This piece is the middle of a servo motor's frame, between a front shield and a rear casting. Datum: axis and front face (z = 0); x right, y up, seen from the rear.

- Stator: steel pack 132.22 mm across, at z = 22 to 130, fitted from the front. It must not slip under 62 N m, from 20 to 130 °C.
- Wiring ring behind it: 129.6 mm across, to z = 145. Its 5 mm slot at 255°, with its floor at radius 62.3, must set its angle.
- Spigots at both ends: 131.98 x 7 mm, each with a 129 x 2 O-ring. Rear face: z = 164.
- Front shield: 143.5 mm square, M6 screws at (±37.5, ±65.5), reaching z = 14.
- M6 tie bolts pass at (±65.5, ±37.5).
- Rear dowel: 4 mm at (35.5, 66), 7 mm deep.
- Mounting bolts at (±58.3, ±58.3): 11 mm radius clear.
- At most 160 mm wide. 3,000 a year.

Everything outside the bore can run the full length, so I extrude the section in 6063-T6, saw it and bore it. Aluminium also carries the stator's heat away.

The seat is 132 mm, which gives 0.22 mm of interference when the housing is shrunk on. Aluminium outgrows steel by about 11.4 x 10⁻⁶ x 132 x 110 = 0.165 mm at 130 °C, so 0.055 mm still grips. The seat ends in a shoulder at z = 130, where the bore drops to 130 mm. There the extruded guide rib, 4 mm wide, survives the boring and fits the wiring ring's slot. The bore beside the rib can't stay as extruded: extrusion holds 130 mm only to about ±0.8 mm, so a bore of 129.2 mm would pinch the 129.6 mm ring by 0.4 mm. A 130.6 mm bore could still come out at 129.8 mm, and would touch the ring if it lay 0.1 mm off the seat's axis. So the section is extruded with a 128 mm bore, and this stretch is milled to 130 mm from the rear, in one clamping with the rear spigot's seat. That leaves the ring 0.2 mm all round. A 10 mm cutter can't reach the rib's foot, so the section has a groove on each side of the rib, 5 mm wide, with its floor at radius 65.4 mm. Within ±0.4 mm that floor clears the ring, at 64.8 mm, and is bored away at both 132 mm seats. The stator's shoulder is 1 mm wide. With the housing at 200 °C for shrinking, the bore grows to 130.55 mm, so the 132.22 mm pack still stops there.

Eight ribs, flush with the 143.5 mm shield, hold the screws and tie bolts. Grooves and cut-back corners beside them save metal and leave 4.4 mm of wall round the seat. The corners stay 11.8 mm from the mounting bolts' centres. A ramp at each mouth, opening to 133.4 mm, squeezes the O-rings in without cutting them.

The part in build123d (millimetres):

```python
"""Stator housing."""

from math import cos, radians, sin, tan
from build123d import *

FLANGE = 143.5
FLANGE_T = 14
HALF = FLANGE / 2
SCREW_OUT, SCREW_SIDE = 65.5, 37.5
CLEAR = {3: 3.4, 4: 4.5, 5: 5.5, 6: 6.6}
PITCH = {3: 0.5, 4: 0.7, 5: 0.8, 6: 1, 10: 1.5}
RAMP = 0.7
RAMP_L = 1.6
HOUSING_L = 164
HOUSING_EIGHTH = [(HALF, 17.5, 1.5), (65.5, 25.5, 1.5), (65.5, 29.5, 1.5), (HALF, 31, 1.5), (HALF, 43.5, 2.5), (55.5, 44.5, 3)]
STATOR_SEAT_D, HOUSING_BORE, REGISTER_L = 132, 130, 8
SHIELD_THREAD_L = 16
GUIDE_WAY, GUIDE_W, GUIDE_R = 255, 4, 63.7  # a rib behind the stator seat clocks the connection ring
GUIDE_GROOVE_W, GUIDE_GROOVE_R = 14, 65.4  # extruded grooves beside the rib, where the cutter can't reach
DOWEL_XY = (35.5, 66)
DOWEL_D = 4
DOWEL_L = 12
DOWEL_OUT = 5
CORE_AT = 36
CORE_L = 108
CORE_END = CORE_AT + CORE_L
DOWN = (Align.CENTER, Align.CENTER, Align.MAX)
SIGNS = [(1, 1), (-1, 1), (-1, -1), (1, -1)]
SHIELD_SCREWS = [(i * SCREW_SIDE, j * SCREW_OUT) for i, j in SIGNS]
TIE_BOLTS = [(i * SCREW_OUT, j * SCREW_SIDE) for i, j in SIGNS]


def polar(radius, angle):
    return radius * cos(radians(angle)), radius * sin(radians(angle))


def rounded(corners):
    """A polygon from (x, y) or (x, y, corner radius)."""
    clockwise = sum(a[0] * b[1] - a[1] * b[0] for a, b in zip(corners, corners[1:] + corners[:1])) < 0
    face = Face(Wire.make_polygon([c[:2] for c in corners[::-1 if clockwise else 1]]))
    for radius in sorted({c[2] for c in corners if len(c) > 2}):
        vertices = face.vertices()
        face = face.fillet_2d(radius, [vertices.sort_by_distance((*c[:2], 0))[0] for c in corners if c[2:] == (radius,)])
    return face


def section(points):
    """A half section from (radius, z), to be revolved about z."""
    return Plane.XZ * rounded(points)


def drill_depth(size, thread_l):
    return thread_l + 2 * PITCH[size]


def tapped(size, thread_l):
    """A blind tapped hole from z = 0 down: thread at its major diameter, then the tap drill and its point."""
    core, depth = (size - PITCH[size]) / 2, drill_depth(size, thread_l)
    profile = [(0, 0), (size / 2, 0), (size / 2, -thread_l), (core, -thread_l), (core, -depth), (0, -depth - core * tan(radians(20)))]
    return Solid.revolve(section(profile), 360, Axis.Z)


def housing_corners():
    quarter = HOUSING_EIGHTH + [(y, x, r) for x, y, r in reversed(HOUSING_EIGHTH)]
    upper = quarter + [(-x, y, r) for x, y, r in reversed(quarter)]
    return upper + [(x, -y, r) for x, y, r in reversed(upper)]


def housing_bore_sketch():
    """The bore, extruded at 128 and milled to size, with its guide rib between two extruded grooves."""
    with BuildSketch() as bore:
        Circle(GUIDE_GROOVE_R)
        with Locations(polar(GUIDE_R, GUIDE_WAY)):
            Rectangle(GUIDE_GROOVE_W, GUIDE_GROOVE_W, GUIDE_WAY, mode=Mode.INTERSECT)
        Circle(HOUSING_BORE / 2)
        with Locations(polar(GUIDE_R, GUIDE_WAY)):
            RectangleRounded(GUIDE_W, GUIDE_W, 0.6, GUIDE_WAY, align=(Align.MIN, Align.CENTER), mode=Mode.SUBTRACT)
    return bore.sketch


seat, shoulder, dowel_depth = STATOR_SEAT_D / 2, CORE_END - FLANGE_T, DOWEL_L - DOWEL_OUT + 0.8
with BuildPart() as housing:
    extrude(rounded(housing_corners()), HOUSING_L)
    extrude(housing_bore_sketch(), HOUSING_L, mode=Mode.SUBTRACT)
    # Stator seat up to its shoulder, and the register of the rear housing, each with a ramp for its O-ring
    for end, way, depth in ((0, 1, shoulder), (HOUSING_L, -1, REGISTER_L)):
        revolve(section([(0, end), (seat + RAMP, end), (seat, end + way * RAMP_L), (seat, end + way * depth), (0, end + way * depth)]), Axis.Z, mode=Mode.SUBTRACT)
    with Locations(TIE_BOLTS):
        Hole(CLEAR[6] / 2, 2 * HOUSING_L)
    with Locations(SHIELD_SCREWS):
        add(tapped(6, SHIELD_THREAD_L), rotation=(180, 0, 0), mode=Mode.SUBTRACT)
    with Locations((*DOWEL_XY, HOUSING_L)):
        Hole(DOWEL_D / 2, dowel_depth)
        with Locations((0, 0, -dowel_depth)):
            Cone(0, DOWEL_D / 2, 0.3 * DOWEL_D, align=DOWN, mode=Mode.SUBTRACT)

result = housing.part
```
